The head guides three jaws, at 60, 180 and 300 degrees. Heights are from the top of the plate it rests on.

- Plate: 5 mm thick, flanks 29 mm and ends 37.8 mm from the axis, 4.5 mm corners. The head surrounds it, clear of the housing below. M3 screws come up 6.2 mm, 33.5 mm out and 5.5 mm either side of each jaw line. Dowels of 3 mm at x = ±18, y = 18 rise 5 mm. Four motor screws at x and y = ±13 have heads 5.5 mm across, which stand 2.1 mm above the plate.
- Cam: 38 mm across, turning, top at 12.1.
- Cover: 39 mm disc from 12.5 to 13.5, with M2.5 threads 16.5 mm out between the jaws, in collars 3.5 mm wide and 0.9 mm high.
- Jaws: 15 mm neck from 13.7 up; ribs 17.44 mm across, from 14.73 to 17.17; wings 21 mm across from 19.7. Full ribs span radius 6.9 to 31.5 closed, 11.9 to 36.5 open.

Each jaw takes 15 N at 62.7 and 70 N down. Guides are greased. Make 500 yearly.

Three guides that must agree on one centre call for one clamping, so the head is milled from 6061-T6, hollowed from below first. Hard anodising gives the grooves a wearing surface. The dowel holes and threads are plugged meanwhile: the coat would close the 3.03 mm holes to 3.005 mm, and an m6 dowel can measure 3.008 mm.

The grooves are cut 17.525 x 2.525 mm and close to 17.5 x 2.5 under the coat, which leaves 0.03 mm on each side of a rib. The neck slot has 0.15 mm a side and doesn't guide. The cam pushes a jaw's follower at a height of about 11, 51.7 mm below the grip, so the grip alone puts 15 x 51.7 / 24.6 = 32 N on each end of a jaw's ribs. The lobes are 35 mm wide and keep about 8.7 mm of metal beside each groove. A grease pocket 0.8 mm deep, 22 mm out, stays beside the rib at both ends of travel.

The recess for the plate is 4.9 mm deep, so the head bears on the plate and clears the housing by 0.1 mm. The cover's screws sit in counterbores between the slots.

The part in build123d (millimetres):

```python
"""Guide head. Its lower rim is at z = 0, and the top of the plate at z = 4.9."""

import math
from build123d import *

JAW_ANGLES = (60, 180, 300)
PITCH = {2.5: 0.45, 3: 0.5, 4: 0.7, 12: 1.5}
CLEARANCE = {2.5: 2.9, 3: 3.4}
DRILL_POINT = 118
DRILL_PAST = 3  # pitches of drilled hole under a blind thread
REAM_PAST = 0.6  # drilled hole under a blind reamed one
SCREW, SMALL_SCREW = 3, 2.5
SCREW_THREAD = 7.5
CBORE_D = 6
CBORE_DEPTH = 3.2
DOWEL_D, DOWEL_L, DOWEL_DRILL = 3, 16, 2.8
SLIP = 0.03
LEAD_IN, EDGE = 0.5, 0.3
DOWEL_SPAN, DOWEL_Y = 36, 18  # dowels through body, base plate and head; both at the back, so that these fit one way only
DOWEL_SEAT = 6  # in the body
PLATE_T, PLATE_FLANK, PLATE_END, PLATE_R, PLATE_PLAY = 5, 29, 37.8, 4.5, 0.2
HEAD_SCREW_R, HEAD_SCREW_SPAN = 33.5, 11
HEAD_H, BAND_H = 25, 15.5
LOBE_END, LOBE_W, LOBE_CHAMFER = 40, 35, 2
FLANK_R, VALLEY_R = 120, 5
RIM_GAP = 0.1  # the head bears on the plate, clear of the body
RECESS_DEPTH = PLATE_T - RIM_GAP
DOWEL_SOCKET = DOWEL_L - DOWEL_SEAT - PLATE_T + 0.5
CHAMBER_D, CHAMBER_DEPTH = 45, 12.5
WING_RECESS = 0.6
SLOT_ROOM = 0.15  # each side, at faces that don't guide
COVER_D = 39
COVER_PLAY = 0.3
COVER_SEAT = 18.4
SLOT_BREAK = 0.2
SLOT_DEPTH = HEAD_H - COVER_SEAT + SLOT_BREAK
COVER_SCREW_R, COVER_CBORE_D, COVER_CBORE_DEPTH = 16.5, 5.5, 3.5
COVER_COLLAR_H = 0.9
COLLAR_HOLE_D = 3.7
HARD_COAT = 0.025  # half of it grows from each face
POCKET_R, POCKET_D, POCKET_DEPTH = 22, 12, 0.8  # grease pockets, between the ribs' loaded ends
JAW_W = 15
RIB_SPAN = 17.5
RIB_H = 2.5
RIB_Z = 1
GUIDE_W, GUIDE_H = RIB_SPAN + HARD_COAT, RIB_H + HARD_COAT  # the grooves before their coat
WING_SPAN = 21
JAW_LIFT = 0.2  # above the centre cover
JAW_SEAT = COVER_SEAT + JAW_LIFT
UP = (Align.CENTER, Align.CENTER, Align.MIN)


def turned(x, y, angle):
    """The point x, y turned about the axis."""
    c, s = math.cos(math.radians(angle)), math.sin(math.radians(angle))
    return x * c - y * s, x * s + y * c


def point_h(d):
    """The height of a drill's point."""
    return d / 2 / math.tan(math.radians(DRILL_POINT / 2))


def tap_drill(size):
    return size - PITCH[size]


def drilled_depth(size, thread):
    return thread + DRILL_PAST * PITCH[size]


HEAD_SCREWS = [turned(HEAD_SCREW_R, side * HEAD_SCREW_SPAN / 2, a) for a in JAW_ANGLES for side in (-1, 1)]
DOWELS = [(side * DOWEL_SPAN / 2, DOWEL_Y) for side in (-1, 1)]
COVER_SCREWS = [turned(-COVER_SCREW_R, 0, a) for a in JAW_ANGLES]
POCKET_Y = GUIDE_W / 2 + POCKET_DEPTH - POCKET_D / 2


class Bore(BasePartObject):
    """A round hole into the face, along the wall's (diameter, depth) points."""

    def __init__(self, *wall):
        points = [(d / 2, 0, -depth) for d, depth in wall]
        axis = [(0, 0, points[-1][2])] * (points[-1][0] > 0) + [(0, 0, 0)]
        super().__init__(Solid.revolve(Face(Wire.make_polygon(points + axis)), 360, Axis.Z), mode=Mode.SUBTRACT)


def tapped_hole(size, thread):
    core, depth = tap_drill(size), drilled_depth(size, thread)
    Bore((size, 0), (size, thread), (core, thread), (core, depth), (0, depth + point_h(core)))


def seat(d, depth, lead=EDGE):
    """A flat-bottomed or through bore with its lead-in."""
    Bore((d + 2 * lead, 0), (d, lead), (d, depth))


def reamed_hole(d, depth):
    drilled = depth + REAM_PAST
    Bore((d + 2 * EDGE, 0), (d, EDGE), (d, depth), (DOWEL_DRILL, depth), (DOWEL_DRILL, drilled), (0, drilled + point_h(DOWEL_DRILL)))


def counterbored_hole(size, length, d=CBORE_D, depth=CBORE_DEPTH):
    Bore((d, 0), (d, depth), (CLEARANCE[size], depth), (CLEARANCE[size], length))


def top(z):
    return Plane.XY.offset(z)


def underside(z):
    return Plane((0, 0, z), x_dir=(1, 0, 0), z_dir=(0, 0, -1))


def holes_in(plane, points):
    """Places on a level face, given by their x and y."""
    return Locations(*[Plane((x, y, plane.origin.Z), x_dir=plane.x_dir, z_dir=plane.z_dir) for x, y in points])


def level_face(part, z):
    return part.faces().filter_by(Plane.XY).filter_by_position(Axis.Z, z - 0.001, z + 0.001).sort_by(SortBy.AREA)[-1]


def plate_outline(more=0):
    """A triangle with its corners cut off under the lobes."""
    with BuildSketch() as outline:
        RegularPolygon(PLATE_FLANK + more, 3, major_radius=False, rotation=JAW_ANGLES[0])
        RegularPolygon(PLATE_END + more, 3, major_radius=False, mode=Mode.INTERSECT)
        fillet(outline.vertices(), PLATE_R + more)
    return outline.sketch


def lobe_end(angle):
    half, side = LOBE_W / 2, LOBE_END - LOBE_CHAMFER
    return [turned(*p, angle) for p in ((side, -half), (LOBE_END, LOBE_CHAMFER - half), (LOBE_END, half - LOBE_CHAMFER), (side, half))]


def band_outline():
    with BuildSketch() as outline:
        with BuildLine():
            for angle in JAW_ANGLES:
                Polyline(*lobe_end(angle))
                RadiusArc(lobe_end(angle)[-1], lobe_end(angle + 120)[0], FLANK_R)
        make_face()
    return outline.sketch


def lobes_outline():
    valley = LOBE_W / 2 / math.sin(math.radians(60))
    with BuildSketch() as outline:
        Polygon(*[p for angle in JAW_ANGLES for p in (*lobe_end(angle), turned(valley, 0, angle + 60))], align=None)
        fillet(outline.vertices().sort_by_distance((0, 0, 0))[:3], VALLEY_R)
    return outline.sketch


with BuildPart() as head:
    extrude(band_outline(), BAND_H)
    extrude(lobes_outline(), HEAD_H)
    chamfer(head.edges().group_by(Axis.Z)[-1], LEAD_IN)
    chamfer(head.edges().group_by(Axis.Z)[0], EDGE)
    # Room for base plate, cam and centre cover
    extrude(plate_outline(PLATE_PLAY), RECESS_DEPTH, mode=Mode.SUBTRACT)
    chamfer(level_face(head, 0).inner_wires()[0].edges(), EDGE)
    Cylinder(CHAMBER_D / 2, CHAMBER_DEPTH, align=UP, mode=Mode.SUBTRACT)
    with Locations(underside(CHAMBER_DEPTH)):
        seat(COVER_D + 2 * COVER_PLAY, COVER_SEAT - CHAMBER_DEPTH, EDGE)
    with holes_in(underside(RECESS_DEPTH), HEAD_SCREWS):
        tapped_hole(SCREW, SCREW_THREAD)
    with holes_in(underside(RECESS_DEPTH), DOWELS):  # plugged, like the threads, while the head is anodised
        reamed_hole(DOWEL_D + SLIP, DOWEL_SOCKET)
    # Three guide slots: neck, grooves for the ribs, recess for the wings
    for angle in JAW_ANGLES:
        with BuildSketch(Plane.YZ.rotated((0, 0, angle))):
            with Locations((0, HEAD_H)):
                Rectangle(JAW_W + 2 * SLOT_ROOM, 2 * SLOT_DEPTH)
                Rectangle(WING_SPAN + 2 * SLOT_ROOM, 2 * WING_RECESS)
            with Locations((0, JAW_SEAT + RIB_Z + RIB_H / 2)):
                Rectangle(GUIDE_W, GUIDE_H)
        extrude(amount=LOBE_END, mode=Mode.SUBTRACT)
    with Locations(*[(*turned(POCKET_R, side * POCKET_Y, a), JAW_SEAT + RIB_Z + RIB_H / 2) for a in JAW_ANGLES for side in (-1, 1)]):
        Cylinder(POCKET_D / 2, GUIDE_H, mode=Mode.SUBTRACT)
    with holes_in(top(HEAD_H), COVER_SCREWS):
        counterbored_hole(SMALL_SCREW, HEAD_H - COVER_SEAT, COVER_CBORE_D, COVER_CBORE_DEPTH)
    with holes_in(underside(COVER_SEAT), COVER_SCREWS):
        seat(COLLAR_HOLE_D, COVER_COLLAR_H + LEAD_IN, LEAD_IN)

result = head.part
```
